Turned by hand, this screw moves a tailstock's quill with 800 N through a yoke 12 mm thick, bored 12 mm, in which it must turn freely and pull as well as push. It runs in an M12 thread, 51 mm deep, in the rear face of the iron head; the yoke's front face is 4.5 mm from that rear face at full advance and 34.5 mm from it when wound right back. Behind the yoke it takes a knob with a 10 mm bore 19 mm deep and a 4 mm cross pin 7 mm from the knob's foot, in oil and some chips, and the yearly need is 300.

The two ends of the travel settle almost every length. At full advance there is 4.5 mm between head and yoke, so the collar that pulls the yoke back is 4 mm thick. The thread's tip lies 52 mm ahead of the yoke: wound right back, about 17 mm stays in the head, nearly one and a half diameters, and at full advance it reaches about 48 mm into the 51 mm thread.

C45 turned from bar is enough. The weakest section is at the knob's pin hole, where about 38 mm² is left and 800 N makes 21 N/mm². The surface is blacked.

The journal is 11.92 mm across and 12.2 mm long, which leaves the yoke 0.2 mm of end play. The collar is 17 mm across, to overlap the 12 mm hole. A 9.96 mm spigot, 16 mm long, enters the knob and is cross-drilled for the pin. With the knob removed, the screw passes through the yoke from the front, so the collar can be solid with it.

The part in CadQuery (millimetres):

```python
"""Feed screw."""

import cadquery as cq

PITCH = {5: 0.8, 6: 1, 8: 1.25, 10: 1.5, 12: 1.75}  # ISO metric coarse
PLAY = 0.04
END_PLAY = 0.2
EDGE = 0.5
PIN = 4
YOKE_T = 12
FEED_THREAD, FEED_L, FEED_JOURNAL, COLLAR, COLLAR_H = 12, 52, 12, 17, 4
FEED_KNOB = dict(bore=10, bore_l=19, pin_at=7)


def turned(profile):
    """A solid of revolution from (radius, z), listed along z."""
    points = [(0, profile[0][1]), *profile, (0, profile[-1][1])]
    return cq.Workplane("XZ").polyline(points).close().revolve(360, (0, 0, 0), (0, 1, 0))


def threaded_end(d, shoulder, tip):
    """Profile of a thread: relief, crest, chamfer."""
    root, relief = d / 2 - 0.7 * PITCH[d], shoulder + 2 * PITCH[d]
    return [(root, shoulder), (root, relief), (d / 2, relief), (d / 2, tip - 0.7 * PITCH[d]), (root, tip)]


def knob_spigot(knob, shoulder):
    r, end = (knob["bore"] - PLAY) / 2, shoulder - knob["bore_l"] + 3
    return [(r - EDGE, end), (r, end + EDGE), (r, shoulder)]


FEED_R, FEED_SEAT = FEED_JOURNAL / 2 - PLAY, -YOKE_T - END_PLAY
FEED_PROFILE = [*knob_spigot(FEED_KNOB, FEED_SEAT), (FEED_R - 0.3, FEED_SEAT), (FEED_R, FEED_SEAT + 0.3), (FEED_R, 0), (COLLAR / 2, 0), (COLLAR / 2, COLLAR_H - 1),
                (COLLAR / 2 - 1, COLLAR_H), *threaded_end(FEED_THREAD, COLLAR_H, FEED_L)]

pin_hole = (
    cq.Workplane("YZ")
    .center(0, FEED_SEAT - FEED_KNOB["pin_at"])
    .circle(PIN / 2)
    .extrude(COLLAR, both=True)
)
screw = turned(FEED_PROFILE).cut(pin_hole)

result = screw
```
